A drone's arm is a hollow beam in two halves, joined on its upright middle plane. You have the left half. x runs outward from the aircraft's centre, z up from the airframe's datum.

- Socket: arched, 44.6 mm wide, z = 266.6 to 300.3 at its mouth (x = 90.6), closing by 0.6° a side inward to x = 63.
- Right half: a round 2.1 mm hole at x 170, z 294.6; slots 2.1 × 2.7 at 72, 270 and 240, 285.6, pointing at it.
- Motor, hung at x = 320: four M3 threads on a 25 mm circle, under a 1.5 mm cooling plate with its underside at z = 295.8.
- Controller board: 39 × 1.2 mm, x = 66 to 140, underside at z = 285.5, narrowing to 14 mm.
- Latch strip: 8 × 2 mm, underside at z = 294.2, x = 82 to 125, with a root 12 mm wide from x = 119; its button, x = 98 to 109, is pressed from above.
- Arm's plug: 22 × 8 mm, under the controller board with its top at z = 285.5; it reaches out through the arm's inner end at x = 64.
- Motor's plug: 16 × 11 × 5 mm, centred at x = 285, z = 291.3, pushed up into a clip whose tongues are 8 × 0.8 mm, underside at z = 295.
- Lamp: 7 × 7 mm, centred at z = 288, 26.8 mm from the motor's axis and 19° to the left of the arm's line; its lead enters 2.3 mm above the centre.

The rotor lifts with up to 16 N. Rain gets in at the button. 1,200 a year.

With 1,200 a year a mould pays, and the upright seam lets a two-plate tool form the hollow. I choose PA6-GF30 for stiffness, with 1.5 mm walls drafted away from the seam.

Thrust bends the slim tube most where it begins, at x = 128: 16 N × 192 mm = 3.1 N m. Taken as a closed box of 22 × 16 mm, that gives about 6 MPa; the arched top raises it somewhat, still far below the material's strength.

Three 2 mm pegs stand on the seam. The middle one finds the round hole and sets the position, while the slots let the two mouldings shrink unalike.

Nylon creeps under a tight screw, so the two motor holes in this half are drilled to 4.6 mm for steel sleeves that bear on the cooling plate. A slot in the pod's wall lets the plate stick out to cool.

A groove holds the controller's edge on this side. The latch lies above a floor with end walls, and a side opening drains the rain before it reaches the board.

CAD program (FreeCAD, mm):

```python
"""Arm left."""

import math
import FreeCAD as App
import Part
from FreeCAD import Vector

MOTOR_R = 320  # centre to each rotor axis
DRAFT = 0.6
LIMITER_HOLE = 4.6
FIN_T = 1.5
WELL_TOP = 302
THIN_BOARD_T = 1.2
ARM_WALL = 1.5
SPIGOT_U, ROOT_U, TUBE_U, FLARE_U, POD_U = 64, 93, 128, 268, 304
ROOT = (22.2, 266.7, 300.2, 4, 20.3, 2.5)
TUBE_IN = (11, 282.2, 298.3, 4.5, 7, 4)
TUBE_OUT = (10, 282.6, 297.6, 4.2, 6.5, 4)
POD_NECK = (19, 278.2, 299.4, 8, 4, 3)
POD_R, POD_Z0, POD_RIM, POD_TOP = 26.5, 277.5, 299, 301.3
LAMP_ANGLE = 19
LAMP_R = 26.8
LAMP_Z = 288
LAMP_HOLE = 2.3
PLATE_Z = 295.8
WING_HALF = 17
MOTOR_SEAT_Z = 299.8
PEGS = [(72, 270), (170, 294.6), (240, 285.6)]
PEG_D, PEG_L, PEG_LEAD_IN, PEG_BOSS_D = 2, 2.5, 0.3, 4.8
ESC_Z = 285.5
ESC_W = 39
ESC_END = 140
PLUG_W = 22
PLUG_H = 8
LATCH_W = 8
LATCH_Z = 294.2
LATCH_T = 2
LATCH_ROOT = 119
BARB_U = 86
BUTTON = (98, 109)
SHELF_Z, SHELF_T, SHELF_U, SHELF_DRAIN = 292.2, 1.9, 79.5, (90.8, 93.8)  # the latch lies in a walled pocket, which drains to both sides and stops it
MOTOR_PLUG_U, MOTOR_PLUG_Z, MOTOR_PLUG_L, MOTOR_PLUG_W, MOTOR_PLUG_H = 285, 291.3, 16, 11, 5  # it clicks into a clip in the neck from below, with the motor
CLIP_L = 7.4
CLIP_T = 0.8
CLIP_Z = 295
CLIP_TONGUE_W = 8
CLIP_RIB_T = 1.8
MOTOR_PCD = 25
ROOF_U = 87.6


def slope(degrees):
    return math.tan(math.radians(degrees))


def polar(r, degrees):
    return r * math.cos(math.radians(degrees)), r * math.sin(math.radians(degrees))


def prism(points, way):
    """A flat outline, extruded along a vector."""
    return Part.Face(Part.makePolygon(points + points[:1])).extrude(way)


def block(x0, x1, y0, y1, z0, z1):
    return Part.makeBox(x1 - x0, y1 - y0, z1 - z0, Vector(x0, y0, z0))


def side_prism(x0, x1, z0, z1, y0, y1):
    """A rectangle in (x, z) at y0, extruded to y1; it narrows by DRAFT."""
    lean = abs(y1 - y0) * slope(DRAFT)
    low, high = (x0, x1, z0, z1), (x0 + lean, x1 - lean, z0 + lean, z1 - lean)
    if y0 > y1:
        y0, y1, low, high = y1, y0, high, low
    return Part.makeWedge(low[0], y0, low[2], high[2], high[0], low[1], y1, low[3], high[3], high[1])


def post(at, way, d, length, draft=0):
    """A round boss or hole, d across at its foot, that narrows by draft."""
    if draft:
        return Part.makeCone(d / 2, d / 2 - length * slope(draft), length, at, way)
    return Part.makeCylinder(d / 2, length, at, way)


def bolt_circle(pcd):
    return [polar(pcd / 2, 45 + 90 * k) for k in range(4)]


def arch(u, size, wall=0):
    """Half of an arm's section at u, to 1 mm past the seam: a flat-topped arch, drafted away from the upright seam."""
    w, z0, z1, flat, drop, r = size
    w, z0, z1, drop, r, k = w - wall, z0 + wall, z1 - wall, drop - wall * 0.7, max(r - wall * 0.7, 1), slope(1)
    top, bottom = Vector(u, -1, z1 + k), Vector(u, -1, z0 - k)
    shoulder, side_top = Vector(u, flat, z1 - k * flat), Vector(u, w, z1 - drop)
    side_low, floor = Vector(u, w, z0 + r), Vector(u, w - r, z0 + k * (w - r))
    upper, lower = Part.BezierCurve(), Part.BezierCurve()
    upper.setPoles([shoulder, Vector(u, w, z1 - k * w), side_top])
    lower.setPoles([side_low, Vector(u, w, z0 + k * w), floor])
    curves = [
        Part.LineSegment(top, shoulder),
        upper,
        Part.LineSegment(side_top, side_low),
        lower,
        Part.LineSegment(floor, bottom),
        Part.LineSegment(bottom, top),
    ]
    return Part.Wire([c.toShape() for c in curves])


def spigot(u):
    """The spigot's section at u."""
    less = (ROOT_U - u) * slope(DRAFT)
    return (ROOT[0] - less, ROOT[1] + less, ROOT[2] - less, ROOT[3], ROOT[4] - less, ROOT[5])


def blend(a, b, shares):
    return tuple(p + (q - p) * k for p, q, k in zip(a, b, shares))


def pod_profile():
    """Half of the pod's upright section, with its rim rounded by 1 mm."""
    def at(r, z):
        return Vector(0, -r, z)

    def rounding(centre, a, b):
        return Part.Arc(a, centre + (a + b - centre * 2).normalize(), b)

    top, middle, bottom = at(0, POD_TOP), at(POD_R / 2, POD_TOP - 0.7), at(0, POD_Z0 - 0.5)
    k = 0.5 / POD_R
    n = math.hypot(1, k)
    low = at(POD_R - 1, POD_Z0 - k + n)
    low_start, low_end = low + at(k / n, -1 / n), low + at(1, 0)
    crown = Part.Circle(at(POD_R, POD_RIM), middle, top)
    c, q = crown.Center, crown.Radius
    high = at(POD_R - 1, c.z + math.sqrt((q - 1) ** 2 - (POD_R - 1 + c.y) ** 2))
    high_start, high_end = high + at(1, 0), c + (high - c) * (q / (q - 1))
    curves = [
        Part.LineSegment(top, bottom),
        Part.LineSegment(bottom, low_start),
        rounding(low, low_start, low_end),
        Part.LineSegment(low_end, high_start),
        rounding(high, high_start, high_end),
        Part.Arc(high_end, middle, top),
    ]
    return Part.Face(Part.Wire([e.toShape() for e in curves]))


def arm_skin(wall=0):
    """The half of an arm on the +y side, or with a wall the room inside it, which runs on past the seam."""
    steps = [k / 7 for k in range(8)]
    root = [(ROOT_U + (TUBE_U - ROOT_U) * t, blend(TUBE_IN, ROOT, [(1 - t) ** n for n in (2.2, 1.6, 3, 1, 2, 1)])) for t in steps]
    ease = lambda t: t * t * (3 - 2 * t)
    neck = [(FLARE_U + (POD_U - FLARE_U) * t, blend(TUBE_OUT, POD_NECK, (t * t, ease(t), ease(t), t * t, ease(t), t))) for t in steps]
    end = SPIGOT_U + wall
    lofts = []
    for rows in ([(end, spigot(end)), root[0]], root, [root[-1], neck[0]], neck):
        lofts.append(Part.makeLoft([arch(u, size, wall) for u, size in rows], True, len(rows) == 2, False, 8))
    skin = lofts[0].multiFuse(lofts[1:])
    lean = slope(DRAFT)
    skin = skin.cut(prism([
        Vector(end - 9, -9, 250),
        Vector(end + 0.02 - 9 * lean, -9, 250),
        Vector(end + 0.02 + 40 * lean, 40, 250),
        Vector(end - 9, 40, 250),
    ], Vector(0, 0, 70)))

    if wall:
        r = POD_R - wall
        outline = [Vector(0, 0, POD_Z0 - 1), Vector(0, -r, POD_Z0 - 1), Vector(0, -r, POD_RIM - wall + 0.2), Vector(0, 0, POD_TOP - wall - 0.3)]
        profile = Part.Face(Part.makePolygon(outline + outline[:1]))
    else:
        profile = pod_profile()
    pod = profile.revolve(Vector(0, 0, 0), Vector(0, 0, 1), 360)
    if not wall:  # a facet for the lamp, and the ridge along the seam
        outline = [(15, POD_Z0 + 0.6), (28.8, POD_Z0 + 1), (28.8, POD_RIM - 1), (15, POD_TOP + 0.1), (-15, POD_TOP + 0.3), (-15, POD_Z0 + 5)]
        ridge = prism([Vector(x, -2.2, z) for x, z in outline], Vector(0, 4.4, 0))
        ridge = ridge.makeFillet(1.5, [e for e in ridge.Edges if e.BoundBox.YLength > 4])
        z = POD_Z0 + 0.5
        facet = lambda t: App.Rotation(Vector(0, 0, 1), LAMP_ANGLE).multVec(Vector(LAMP_R, t, z))
        lamp = prism([Vector(10, -1, z), Vector(facet(-9.5).x, -1, z), facet(-9.5), facet(7), Vector(*polar(POD_R - 1, 50), z)], Vector(0, 0, POD_RIM - 1 - z))
        outline = [(-2, POD_Z0 + 0.6), (22, POD_Z0 + 1.4), (22, POD_RIM - 2), (-2, POD_RIM - 1.2)]
        lamp = lamp.common(prism([Vector(0, y, h) for y, h in outline], Vector(40, 0, 0)))
        pod = pod.fuse(ridge).fuse(lamp)
    skin = skin.fuse(pod.translated(Vector(MOTOR_R, 0, 0)))
    if not wall:
        skin = skin.cut(block(0, 400, -40, 0, 250, 320))
    return skin


POD_SCREWS = [(MOTOR_R + x, y) for x, y in bolt_circle(MOTOR_PCD) if y > 0]


def arm_notches():
    """Openings on the seam for the latch's button and barb, for both plugs, and for water to drain."""
    notches = [block(u0 - 0.4, u1 + 0.4, 0, LATCH_W / 2 + 0.3, LATCH_Z + 2, WELL_TOP) for u0, u1 in (BUTTON, (BARB_U - 4, BARB_U))]
    notches.append(block(SPIGOT_U - 1, SPIGOT_U + ARM_WALL + 0.2, 0, PLUG_W / 2 + 0.1, ESC_Z - PLUG_H - 0.1, ESC_Z + 0.1))
    notches.append(block(ROOF_U + 0.1, ROOF_U + 2.1, 0, 3, ROOT[1] - 1, ROOT[1] + ARM_WALL + 0.5))
    notches.append(block(MOTOR_PLUG_U - MOTOR_PLUG_L / 2 - 0.5, MOTOR_R - POD_R + 4, 0, MOTOR_PLUG_W / 2 + 0.2, POD_Z0 - 1, TUBE_OUT[1] + 2.5))
    return notches


def arm_half():
    """The half without its pegs and round holes, on the +y side."""
    top = PLATE_Z + FIN_T
    inside = []
    for z in (ESC_Z - 1.45, ESC_Z + THIN_BOARD_T + 0.05):  # groove for the speed controller
        inside.append(block(SPIGOT_U + 1, ROOT_U - 5, ESC_W / 2 - 1.2, ROOT[0], z, z + 1.4))
    inside.append(side_prism(LATCH_ROOT - 1.5, LATCH_ROOT + 7.5, LATCH_Z - 1.3, TUBE_IN[2], 14, 0))  # holds the latch's root
    for u0, u1, z in ((SHELF_U, LATCH_ROOT, SHELF_Z), (SHELF_U, SHELF_U + SHELF_T, WELL_TOP), (LATCH_ROOT - SHELF_T, LATCH_ROOT, LATCH_Z - 1)):  # the pocket's floor and end walls
        inside.append(side_prism(u0, u1, SHELF_Z - SHELF_T, z, ROOT[0], 0))
    inside.append(side_prism(ESC_END + 0.1, ESC_END + 1.7, TUBE_IN[1], ESC_Z + 1.8, 14, 0))  # end stop of the board
    low = MOTOR_PLUG_Z - MOTOR_PLUG_H / 2
    plug = block(FLARE_U, POD_U, -1, MOTOR_PLUG_W / 2 + 0.1, low, low + MOTOR_PLUG_H + 0.1)
    tongue = side_prism(FLARE_U, POD_U, CLIP_Z - 0.1, CLIP_Z + CLIP_T + 0.1, 0, CLIP_TONGUE_W / 2 + 0.1)
    for s in (1, -1):  # two ribs seat the motor's plug, and hold the clip by its tongues
        u = MOTOR_PLUG_U + s * CLIP_L / 2
        u0, u1 = sorted((u + s * 0.1, u + s * CLIP_RIB_T))
        inside.append(side_prism(u0, u1, low + 1, POD_TOP, 16, 0).cut(plug).cut(tongue))
    for u, z in PEGS:
        inside.append(post(Vector(u, ROOT[0], z), Vector(0, -1, 0), PEG_BOSS_D, ROOT[0], DRAFT))
    for x, y in POD_SCREWS:
        inside.append(side_prism(x - 3.9, x + 3.9, top - 0.02, POD_TOP, POD_R, y - 3.8))  # holds a sleeve, on which the cooling plate bears
    inside = inside[0].multiFuse(inside[1:]).common(arm_skin(ARM_WALL / 2))

    half = arm_skin().cut(arm_skin(ARM_WALL)).fuse(inside)
    cuts = [
        block(LATCH_ROOT - 2, LATCH_ROOT + 6.05, 0, LATCH_W / 2 + 0.1, LATCH_Z - 0.05, LATCH_Z + LATCH_T + 0.05),
        block(LATCH_ROOT - 0.05, LATCH_ROOT + 6.05, 0, LATCH_W / 2 + 2.1, LATCH_Z - 0.05, LATCH_Z + LATCH_T + 0.05),
        *arm_notches(),
        block(*SHELF_DRAIN, 14, ROOT[0], SHELF_Z - 0.2, SHELF_Z + 1.4),
        block(MOTOR_R - WING_HALF - 0.2, MOTOR_R + WING_HALF + 0.2, 12, POD_R + 1, PLATE_Z - 0.1, top),  # slot for the cooling plate
    ]
    for x, y in POD_SCREWS:
        cuts.append(side_prism(x - 3.4, x + 3.4, MOTOR_SEAT_Z - (POD_R - y + 2.8) * slope(DRAFT), POD_TOP + 2, POD_R, y - 3.2))  # recess for the screw's head
    for tool in cuts:
        half = half.cut(tool)
    return half


def arm_moulding():
    """The left half has pegs."""
    half = arm_half()
    for u, z in PEGS:
        foot = Vector(u, PEG_LEAD_IN - PEG_L, z)
        peg = post(foot, Vector(0, 1, 0), PEG_D, 0.1 + PEG_L - PEG_LEAD_IN)
        tip = post(foot, Vector(0, -1, 0), PEG_D, PEG_LEAD_IN, 45)
        half = half.fuse(peg.fuse(tip))
    return half


def arm_holes():
    """Mouth, direction, diameter and depth of the holes for the motor's screws and the lamp's lead."""
    x, y = polar(LAMP_R, LAMP_ANGLE)
    lamp = Vector(MOTOR_R + x, y, LAMP_Z + LAMP_HOLE)
    return [*((Vector(x, y, MOTOR_SEAT_Z), Vector(0, 0, -1), LIMITER_HOLE, 4.5) for x, y in POD_SCREWS), (lamp, Vector(*polar(-1, LAMP_ANGLE), 0), 2, 5)]


half = arm_moulding()
for at, way, d, depth in arm_holes():
    half = half.cut(post(at - way * 0.5, way, d, depth + 0.5))

result = half.removeSplitter()
Part.show(result)
```
